Please close the lower end of a hanging oil-mist filter tube. Compressed air enters the tube from above and must leave only through its wall, so nothing may bypass the end.

The tube is glass fibre on a perforated core, Ø31 outside and Ø22 inside. Its lower end face is the datum. A foam sleeve, Ø35 outside and 2.5 mm thick when free, is stretched over the tube and ends 3.2 mm above that face; its end needs support. Merged oil runs down the sleeve and must drip off freely into the bowl, whose bore is about Ø48.5 here.

Nothing else holds this part: it hangs from the tube. The element is replaced when its pressure drop reaches 0.1 MPa, and that drop pushes the part downward. It lives in oil and water at −5 to 60 °C and is thrown away with the element. We use 60,000 a year.

This is a shallow cup, bonded to the tube, so the adhesive both seals and carries. It is moulded in glass-filled PBT, which stands up to oil, in a plain tool without slides.

The pressure drop pushes it down with at most π × 15.5² × 0.1 = 75 N. The tube's end face alone offers 375 mm² of bond, so the stress there is 0.2 MPa. The floor is 2 mm thick; over the open Ø22 it bends at about 4 MPa.

The rim rises 3.2 mm around the tube. It centres the tube, adds bond area on its side and meets the end of the foam sleeve. Its bore is Ø31.1 at the floor and opens slightly upward, which leaves a thin gap for adhesive.

The rim is about 2.1 mm thick, close to the floor's thickness, so the moulding cools evenly. Its outside, about Ø35.5, follows the sleeve, with a rounded lower edge. Stretched onto the tube, the sleeve measures about Ø36, so the rim does not stand outside it and holds back little oil.

The model, in build123d:

```python
"""Bottom cap, open upward along +Z. The tube's lower end face, the datum, lies at Z = -90.5."""

from build123d import *

MIST_R, MIST_Z, CAP_T, CAP_LIP = 17.5, -90.5, 2, 3.2
MEDIUM_R = 15.5


def outline(points):
    """A closed outline; a third number rounds that corner."""
    with BuildSketch() as sketch:
        Polygon(*[p[:2] for p in points], align=None)
        for x, y, radius in (p for p in points if len(p) == 3):
            fillet(sketch.vertices().sort_by_distance((x, y, 0))[0], radius)
    return sketch.sketch


def turned(points, mode=Mode.ADD, at=Pos(), arc=360):
    """Revolves (radius, height) points about the Z axis of a place."""
    return revolve(at * (Plane.XZ * outline(points)), Axis.Z.located(at), arc, mode=mode)


lip = MIST_Z + CAP_LIP
with BuildPart() as cap:
    turned([(0, MIST_Z - CAP_T), (MIST_R + 0.15, MIST_Z - CAP_T, 0.8), (MIST_R + 0.25, lip), (MEDIUM_R + 0.12, lip),
            (MEDIUM_R + 0.05, MIST_Z), (0, MIST_Z)])

result = cap.part
```
